This shaft joins the rotor of a dry underwater motor directly to a propeller at 3,000 rpm. Datum: rear face of the front bearing, propeller side positive.

- Rear bearing: bore 8, from −46.5 to −39.5; floats in its housing.
- Rotor: bore 12, from −38.5 to −3.5, with a slot for a 4 × 4 × 20 key.
- Front bearing: bore 10, from 0 to 8; locates the shaft both ways.
- Seal sleeve: bore 10 from 8 to 31.8, then narrowing to 8.1, end at 36. An O-ring 8 × 1 must seal it to the shaft near 28.
- Propeller: bore 8, from 36 to 66, driven by a 3 × 14 cross pin at 40.5.
- Nut: M8, seat at 66.2, 8 engaged; clamps propeller, sleeve and front bearing with 1.6 kN.
- Worst torque: 4 N·m, propeller jammed.
- Propeller end in sea water; 300 a year.

The diameters follow from what slides on from each end, so the thickest place is a 13.5 collar between rotor and front bearing. Both seat on it, and the nut pulls the front stack against it.

The propeller end is wet, hence 316. Annealed bar is soft, so I take cold-drawn bar with a yield of 380 MPa or more. The weakest place is the 3 mm pin hole through the 7.98 seat. There 1.6 kN on 27 mm² gives about 60 MPa of tension and 4 N·m about 63 MPa of shear, together near 124 MPa.

It is turned with stock on the seats; keyway and pin hole are milled, then the seats are ground. Small undercuts at the shoulders let the wheel run out and the bearing rings sit flat. Both bearing seats are 0.004 over nominal for a light press. The sleeve's seat is 9.98, so it slides off by hand, and its O-ring groove is 8.4 across, which squeezes the cord by a fifth.

The part in OpenSCAD (millimetres):

```openscad
/* Shaft. Its origin lies on the axis at the rear end, 46.2 behind the brief's datum, with +Z toward the propeller.
Heights such as NOSE_BEARING_Z are counted from the rear end of the motor's housing, 74 behind that datum. */

$fn = 96;
eps = 0.01;

LEAD_IN = 0.3;
BARREL_Z = 25.5;
SHELL_SPIGOT_L = 10;
STACK_L = 35;
STATOR_Z = BARREL_Z + SHELL_SPIGOT_L;
KEY_W = 4; KEY_L = 20; KEYWAY_DEPTH = 2.5;  // DIN 6885 A
NOSE_BEARING = [10, 26, 8]; NOSE_BEARING_Z = 74;  // bore, outside, width
REAR_BEARING = [8, 22, 7]; REAR_BEARING_Z = 27.5;
SEAT_GRIP = 0.004;  // k5 on both journals
TRACK_Z = NOSE_BEARING_Z + NOSE_BEARING[2];
HUB_Z = 110;
HUB_L = 30;
PROP_SEAT_D = 7.98;
DRIVE_PIN_D = 3;
DRIVE_PIN_Z = 114.5;
WASHER_PROUD = 0.2;
NUT_Z = HUB_Z + HUB_L + WASHER_PROUD;
NUT_THREAD = 8;
NUT_ENGAGED = 8;
SHAFT_Z = REAR_BEARING_Z + LEAD_IN; SHAFT_END_Z = NUT_Z + NUT_ENGAGED;
ROTOR_BORE = 12; ROTOR_PLAY = 0.03; COLLAR_D = 13.5;
TRACK_SEAT_D = 9.98; TRACK_SEAT_TOP_Z = 105.4;
TRACK_GLAND = [8.4, 101.6, 1.4];  // an O-ring seals the sleeve to the shaft: diameter, from, width
SHAFT_RELIEF = [6.4, 2.5, 139];  // under the nut's thread: diameter, width, where the thread starts
UNDERCUT = [0.2, 1.1];  // at the ground shoulders: depth, width

REAR_SHOULDER_Z = REAR_BEARING_Z + REAR_BEARING[2]; COLLAR_Z = STATOR_Z + STACK_L;
KEY_Z = STATOR_Z + STACK_L / 2;
JOURNALS = [
    [REAR_BEARING[0] + SEAT_GRIP, SHAFT_Z, REAR_SHOULDER_Z],
    [ROTOR_BORE - ROTOR_PLAY, REAR_SHOULDER_Z, COLLAR_Z],
    [NOSE_BEARING[0] + SEAT_GRIP, NOSE_BEARING_Z, TRACK_Z - LEAD_IN],
    [TRACK_SEAT_D, TRACK_Z - LEAD_IN, TRACK_SEAT_TOP_Z],
];
SHAFT_GROOVES = [
    [REAR_BEARING[0] - 2 * UNDERCUT[0], REAR_SHOULDER_Z - UNDERCUT[1], UNDERCUT[1]],
    [ROTOR_BORE - 2 * UNDERCUT[0], COLLAR_Z - UNDERCUT[1], UNDERCUT[1]],
    [NOSE_BEARING[0] - 2 * UNDERCUT[0], NOSE_BEARING_Z, UNDERCUT[1]],
    TRACK_GLAND,
    [SHAFT_RELIEF[0], SHAFT_RELIEF[2] - SHAFT_RELIEF[1], SHAFT_RELIEF[1]],
];

// The point of a half section at a corner: x is the radius and y the height.
function point(c) = [c[0] / 2, c[1]];

// The point at a distance from a, on the way to b.
function toward(a, b, distance) = a + distance * (b - a) / norm(b - a);

// A half section through corners [diameter, height]; a third number chamfers that corner.
module section(corners) {
    n = len(corners);
    polygon([
        for (i = [0 : n - 1])
            let (c = corners[i], p = point(c),
                 before = point(corners[(i + n - 1) % n]), after = point(corners[(i + 1) % n]))
            each len(c) == 3 ? [toward(p, before, c[2]), toward(p, after, c[2])] : [p]
    ]);
}

// The half section of a groove or ring between two diameters, from z upward.
module band(d1, d2, z, width) {
    translate([d1 / 2, z]) square([(d2 - d1) / 2, width]);
}

module shaft_section() {
    rear = JOURNALS[0][0];
    rotor = JOURNALS[1][0];
    front = JOURNALS[2][0];
    track = JOURNALS[3][0];
    step_z = JOURNALS[2][2];
    thread_z = SHAFT_RELIEF[2];
    section([
        [0, SHAFT_Z], [rear, SHAFT_Z, 0.5], [rear, REAR_SHOULDER_Z],
        [rotor, REAR_SHOULDER_Z, LEAD_IN], [rotor, COLLAR_Z],
        [COLLAR_D, COLLAR_Z, 0.2], [COLLAR_D, NOSE_BEARING_Z, 0.2],
        [front, NOSE_BEARING_Z], [front, step_z], [track, step_z + LEAD_IN],
        [track, TRACK_SEAT_TOP_Z, 0.5], [PROP_SEAT_D, TRACK_SEAT_TOP_Z, 0.4],
        [PROP_SEAT_D, thread_z - SHAFT_RELIEF[1]],
        [NUT_THREAD, thread_z], [NUT_THREAD, SHAFT_END_Z, 0.8], [0, SHAFT_END_Z],
    ]);
}

module keyway() {
    translate([ROTOR_BORE / 2 - KEYWAY_DEPTH, 0, KEY_Z])
        rotate([90, 0, 90])
            linear_extrude(KEY_W)
                hull()
                    for (side = [-1, 1])
                        translate([0, side * (KEY_L - KEY_W) / 2]) circle(d = KEY_W);
}

module shaft() {
    translate([0, 0, -SHAFT_Z])
        difference() {
            rotate_extrude()
                difference() {
                    shaft_section();
                    for (g = SHAFT_GROOVES)
                        band(g[0], COLLAR_D + 2 * eps, g[1], g[2]);
                }
            keyway();
            translate([0, 0, DRIVE_PIN_Z])
                rotate([0, 90, 0])
                    cylinder(d = DRIVE_PIN_D, h = COLLAR_D, center = true);
        }
}

shaft();
```
